Please design the push rod that works a running robot's knee. It links a crank at the hip to a lever on the shank; both are 50 mm long and stay parallel.

The pins are 380 mm apart. Each end holds a spherical bearing with an outer ring 26 mm across and 9 wide, and runs in a fork with a 12.1 mm gap. When crank and rod come near to line, the forks reach up to 68 mm along the rod. Between them there's room for 24 mm of thickness.

The knee's drive gives 400 N m. The crank swings 65° to each side of square, so the force changes from 8 kN in the middle to 19 kN at the ends, in push or pull. At full bend the rod's centre line passes 21.1 mm from the axis of the knee pin, which is 25 mm thick, at a point 45 mm above the lower eye. 100 rods a year, kept light since they swing with the leg.

Pushing is the hard case: 19 kN on 380 mm of length. The rod is milled from 7075 flat bar, and both eyes are bored in one set-up so that their axes are parallel.

The ends must enter the forks, so for 70 mm from each pin the rod is 11 mm thick, with 0.55 mm of air on each side. Here it's 16 mm wide. At the knee pin there are 21.1 − 12.5 = 8.6 mm for half the width, so 8 just passes. The stress is 19,000 / (16 × 11) = 108 MPa.

The middle can be 22 mm thick and 18 wide. Slots from both faces save weight and leave an H with a 2.5 mm web. With I = 6760 mm⁴ a uniform rod would buckle at 33 kN. I estimate 25 kN with the thinner ends, still to be tested.

The eyes are 38 mm across. Beside the bearing 12 × 11 mm remain, at 144 MPa.

CAD program (CadQuery, mm):

```python
"""Knee rod. An H section. At the drive's peak it carries 8 kN with the crank square and 19 kN at the ends of the range; it buckles at 25 kN"""

import math
import cadquery as cq

THIGH = 380
SNUG = 0.02  # interference of the bearings' outer rings in the eyes, on the diameter
KNEE_EYE = dict(ring=(26, 9), radius=19, half=5.5)


def outline(profile, corners):
    """Draws straights through corners (x, y, radius), from the first to the last, and eases those between."""
    points = [cq.Vector(x, y) for x, y, _ in corners]
    for before, p, after, (_, _, bend) in zip(points, points[1:], points[2:], corners[1:]):
        a, b = (before - p).normalized(), (after - p).normalized()
        angle = math.acos(a.dot(b)) / 2
        start = p + a * (bend / math.tan(angle))
        middle = p + (a + b).normalized() * (bend / math.sin(angle) - bend)
        end = p + b * (bend / math.tan(angle))
        profile = profile.lineTo(start.x, start.y).threePointArc((middle.x, middle.y), (end.x, end.y))
    return profile.lineTo(points[-1].x, points[-1].y)


half, flank = 11, [(8, -31, 15), (8, -70, 60), (9, -90, 60)]
r = KNEE_EYE["radius"]
ends = 70  # how far the rod is thinned from each eye, to pass the forks

# The flanks leave the eyes on tangents
x, y, _ = flank[0]
normal = math.atan2(y, -x) - math.acos(r / math.hypot(x, y))
left = [(r * math.cos(normal), r * math.sin(normal), 0)] + [(-x, y, bend) for x, y, bend in flank]
left += [(x, -THIGH - y, bend) for x, y, bend in reversed(left)]
right = [(-x, y, bend) for x, y, bend in reversed(left)]

profile = cq.Workplane("XY").moveTo(*right[-1][:2]).threePointArc((0, r), left[0][:2])
profile = outline(profile, left).threePointArc((0, -THIGH - r), right[0][:2])
rod = outline(profile, right).close().extrude(half, both=True)

for side in (-1, 1):
    thinning = (
        cq.Workplane("XY", origin=(0, 0, side * KNEE_EYE["half"]))
        .pushPoints([(0, 50 - ends), (0, ends - 50 - THIGH)])
        .rect(50, 100)
        .extrude(side * (half - KNEE_EYE["half"] + 1))
    )
    rod = rod.cut(thinning)

# Seats of the bearings
seats = (
    cq.Workplane("XY")
    .pushPoints([(0, 0), (0, -THIGH)])
    .circle((KNEE_EYE["ring"][0] - SNUG) / 2)
    .extrude(half, both=True)
)
rod = rod.cut(seats)

# Pockets of the H section
for side in (-1, 1):
    pocket = (
        cq.Workplane("XY", origin=(0, -THIGH / 2, side * 1.25))
        .slot2D(THIGH - 2 * 88 + 10.4, 10.4, 90)
        .extrude(side * (half - 1.25 + 1))
    )
    rod = rod.cut(pocket)

result = rod
```
